Inside a robotic mower, this plate closes the left wheel's gearbox and carries its motor and one end of the main board. Taking x outboard from the middle plane, and positions from the axle along a line rising 16.5° forward, it meets the gear case at x 101.5, with 3.9 mm screws at −26/±22 and 44/±27; the case spans −30 to 90 and ±30.5, with walls of 2.2 mm. It holds a 12 x 28 x 8 bearing at x 99 to 107, sliding on the axle under 92 N, two 4 mm dowels at 32.5 and 56.9, whose outer ends enter 4.06 mm holes in the case and whose gears start at x 111 and 104.5, and at 77.2 a 37 mm motor of 250 g, facing outboard at x 98.5, with a 13 x 3 pilot and M3 threads at ±12.5. The board's underside is 50 mm above the axle, with 2.9 mm screws at x 100, 48 ahead and 16 behind. Yearly need: 30,000.

Gear centres depend on this plate, since motor, dowels and bearing all sit in it. I mould it in glass-filled PA6, 3 mm thick, so that one tool fixes all those distances.

The bearing slides on the axle, so it is pressed here: the seat is 27.84 mm for a 28 mm ring, in a cup of 33 mm that reaches out on both faces of the plate. The dowels are pressed into 3.96 mm holes in bosses that end 0.2 mm short of the gears and so serve as their thrust faces. The motor centres in a 13.1 mm hole.

A lip 1.5 mm high enters the case with 0.15 mm to spare all round, which guides the two halves together and keeps the grease in. The dowels locate them, with 0.03 mm a side in the case's holes. For the main board, two tapered webs rise in the plane of the plate and end in bosses of 6.4 mm. Their pilot holes lie across the mould's opening and need a slide.

The part in CadQuery (millimetres):

```python
"""Left motor plate, drawn in the mower's frame.

The origin is on the floor under the blade axis; x points to the left (outboard), y to the rear and z up.
The wheel's axle, from which the brief measures, lies at y = 156, z = 80.
"""

import math
import cadquery as cq

DRAFT = 0.6
BIG_HOLE = 4.6
BIG_BOSS = 8
SMALL_PILOT = 2.3
SMALL_BOSS = 6.4
MAIN_BOARD_AT = (0, 150, 130)
FLOATING_HOLES = [(100, -42), (-100, -42), (100, 22), (-100, 22)]
MAIN_BOARD_HOLES = [*FLOATING_HOLES, (0, -20), (0, 28)]
AXLE_Y = 156
WHEEL_D = 160
AXLE_Z = WHEEL_D / 2
STAGES = [(0.7, 10, 48), (0.8, 11, 50), (1.25, 11, 41)]  # module, teeth of pinion and wheel
SPANS = [m * (small + large) / 2 for m, small, large in STAGES]
SECOND_PIN, FIRST_PIN, MOTOR_AT = SPANS[2], SPANS[2] + SPANS[1], sum(SPANS)
TRAIN_RISE = 16.5
PLATE_X = 98.5
CASE_X = 101.5
FIRST_GEAR_X = 104.5
SECOND_GEAR_X = 111
INNER_BEARING_X = 99
CASE_SCREWS = [(-26, 22), (-26, -22), (44, 27), (44, -27)]  # along the train, across it
DRIVE_MOTOR_SCREW = 12.5
PLATE_SEAT_R = 13.92


def drafted(d, z0, z1, at=(0, 0)):
    """A circle extruded from z0 to z1. It narrows on the way, and has its stated size at z0."""
    return cq.Workplane("XY", origin=(*at, z0)).circle(d / 2).extrude(z1 - z0, taper=DRAFT)


def cylinders(d, z0, z1, spots):
    return cq.Workplane("XY", origin=(0, 0, z0)).pushPoints(spots).circle(d / 2).extrude(z1 - z0)


def pilot_hole(d, mouth, bottom, at):
    """A cored hole for a thread-forming screw. It has its stated size half way down."""
    return drafted(d + (mouth - bottom) * math.tan(math.radians(DRAFT)), mouth, bottom, at)


def on_board(at, holes):
    return [(at[0] + x, at[1] + y) for x, y in holes]


def train_frame():
    """The left gear train's frame: x from the axle toward the motor, z along the mower's x."""
    rise = math.radians(TRAIN_RISE)
    return cq.Plane(origin=(0, AXLE_Y, AXLE_Z), xDir=(0, -math.cos(rise), math.sin(rise)), normal=(1, 0, 0))


CASE_OUTLINE = (
    cq.Sketch()
    .polygon([(-30, -30.5), (10, -30.5), (MOTOR_AT + 13, -18.5), (MOTOR_AT + 13, 18.5), (10, 30.5), (-30, 30.5), (-30, -30.5)])
    .vertices("not(<X or >X)").fillet(80).reset()
    .vertices("<X").fillet(29).reset()
    .vertices(">X").fillet(12).reset()
)


def make_left_motor_plate():
    """The inner half of the gearbox. It carries the motor, the inner bearing and one end of the main board."""
    top = MAIN_BOARD_AT[2]
    motor_screws = [(MOTOR_AT, s * DRIVE_MOTOR_SCREW) for s in (1, -1)]
    case = cq.Workplane("XY", origin=(0, 0, PLATE_X)).placeSketch(CASE_OUTLINE).extrude(CASE_X - PLATE_X)

    # A lip that enters the case, the bearing's cup, and the bosses of the dowels
    lip = case.faces(">Z").wires().toPending().offset2D(-2.35).extrude(1.5, taper=2, combine=False)
    lip_inside = case.faces(">Z").wires().toPending().offset2D(-3.6).extrude(2, combine=False)
    lip = lip.cut(lip_inside).cut(cylinders(BIG_BOSS + 1, CASE_X - 2, CASE_X + 3, CASE_SCREWS))
    plate = (
        case
        .union(cylinders(BIG_BOSS + 1.4, PLATE_X, CASE_X, CASE_SCREWS))
        .union(cylinders(37, PLATE_X, CASE_X, [(MOTOR_AT, 0)]))
        .union(lip)
        .union(drafted(33, CASE_X - 1, INNER_BEARING_X + 8))
        .union(drafted(33, PLATE_X + 1, INNER_BEARING_X - 2.8))
        .union(drafted(7.6, CASE_X - 1, FIRST_GEAR_X - 0.2, (FIRST_PIN, 0)))
        .union(drafted(7.6, CASE_X - 1, SECOND_GEAR_X - 0.2, (SECOND_PIN, 0)))
        .union(drafted(7.6, PLATE_X + 1, PLATE_X - 0.8, (SECOND_PIN, 0)))
    )
    bearing_seat = (
        cq.Workplane("XZ")
        .polyline([
            (0, INNER_BEARING_X - 0.8), (12, INNER_BEARING_X - 0.8),
            (12, INNER_BEARING_X - 0.2), (PLATE_SEAT_R, INNER_BEARING_X - 0.2),
            (PLATE_SEAT_R, INNER_BEARING_X + 7.5), (14.4, INNER_BEARING_X + 8),
            (14.4, INNER_BEARING_X + 9), (0, INNER_BEARING_X + 9),
        ])
        .close()
        .revolve(360, (0, 0, 0), (0, 1, 0))
    )
    plate = (
        plate
        .cut(bearing_seat)
        .cut(cylinders(3.96, PLATE_X + 1, SECOND_GEAR_X, [(FIRST_PIN, 0), (SECOND_PIN, 0)]))
        .cut(cylinders(BIG_HOLE, PLATE_X - 1, CASE_X + 1, CASE_SCREWS))
        # pilot and screws of a 555 motor
        .cut(cylinders(13.1, PLATE_X - 1, CASE_X + 3, [(MOTOR_AT, 0)]))
        .cut(cylinders(3.4, PLATE_X - 1, CASE_X + 1, motor_screws))
        .cut(cylinders(6.6, CASE_X, CASE_X + 3, motor_screws))
    )
    plate = cq.Workplane(obj=plate.val().moved(cq.Location(train_frame())))

    for x, y in on_board(MAIN_BOARD_AT, MAIN_BOARD_HOLES[0:4:2]):
        bracket = (
            cq.Workplane("YZ", origin=(PLATE_X, 0, 0))
            .polyline([(y - 9, 100), (y + 9, 100), (y + 3, top - 1), (y - 3, top - 1)])
            .close()
            .extrude(CASE_X - PLATE_X)
        )
        plate = (
            plate
            .union(bracket)
            .union(cylinders(SMALL_BOSS, top - 10.5, top, [(x, y)]))
            .cut(pilot_hole(SMALL_PILOT, top + 1, top - 9, (x, y)))
        )
    return plate


result = make_left_motor_plate()
```
